- Yearly need: 100.
- Holds a helical gear rack on a welded runway beam, so that a travelling pinion can push a robot's bridge along.
- Datum: the rack's back face. The rack is 24 x 24 and 3,680 long, in metre lengths, with its teeth pointing away from the datum.
- Its M6 screws sit 9 from the datum, every 125, the first 27.5 from each end; they reach 7 below the rack.
- Pinion teeth come to 20 from the datum and pass 2 above the level of the rack's underside.
- Behind the datum, a guide rail's support begins at 18.5.
- Beam wall: 8 mm steel, distorted by welding.
- Peak forces from the pinion: 1,962 N along the rack, 760 N toward its back, 700 N up or down.

The pinion pushes the rack backward as well as along, so the seat needs a backing face and something positive against sliding. I weld on a sawn 28 x 12 S235 flat, stress-relieve it with the beam, and mill and grind it to 7.5 mm with a shoulder 5 wide and 3 high behind the rack. The shoulder takes the 760 N and keeps the metre lengths in one line. It leaves 13.5 mm to the next strip for welding.

The tooth side has no lip, because the pinion passes only 2 mm above the bed. Thirty M6 threads hold the rack down. Seven 6 mm pin holes, 500 apart and midway between screws, take the thrust: even if one pin carries all 1,962 N, it sees only 69 MPa in shear. They are drilled and reamed through the rack once it is screwed down, so hole positions need not match beforehand.

CAD program (FreeCAD, mm):

```python
"""X rack seat."""

import FreeCAD as App
import Part
from FreeCAD import Vector

SEAT_STOCK = 4.5  # is machined off the seat's bed once the welded beam is stress-relieved and straightened
SEAT = 12 - SEAT_STOCK
SEAT_W = 28
LEDGE_W, LEDGE_H, LEDGE_RELIEF = 5, 3, (3, 0.5)  # the datum shoulder along each seat, and the width and depth of the relief at its root
RACK_PIN = 6
RACK_HOLE_Y = 9
RACK_HOLE_PITCH = 125
X_RACK_L = 3680


def rack_holes(length):
    count = int((length - 40) // RACK_HOLE_PITCH) + 1
    return [length / 2 + (k - (count - 1) / 2) * RACK_HOLE_PITCH for k in range(count)]


def rack_pins(length):
    """Two to a metre, between the screws."""
    return [x + RACK_HOLE_PITCH / 2 for x in rack_holes(length)[1:-1:4]]


def rack_seat_holes(length, depth):
    holes = [Part.makeCylinder(6 / 2, depth, Vector(x, RACK_HOLE_Y, 0)) for x in rack_holes(length)]
    pins = [Part.makeCylinder(RACK_PIN / 2, depth, Vector(x, RACK_HOLE_Y, 0)) for x in rack_pins(length)]
    return holes + pins


def seat_bar(length, height):
    """From x = 0; the rack lies against the face y = 0 of its shoulder."""
    relief_w, relief_d = LEDGE_RELIEF
    points = [
        (-LEDGE_W, 0),
        (SEAT_W - LEDGE_W, 0),
        (SEAT_W - LEDGE_W, height),
        (relief_w, height),
        (relief_w, height - relief_d),
        (0, height - relief_d),
        (0, height + LEDGE_H),
        (-LEDGE_W, height + LEDGE_H),
    ]
    section = Part.makePolygon([Vector(0, y, z) for y, z in points + points[:1]])
    return Part.Face(section).extrude(Vector(length, 0, 0))


length = X_RACK_L
height = SEAT

seat = seat_bar(length, height)
seat = seat.cut(rack_seat_holes(length, height))

result = seat
Part.show(result)
```
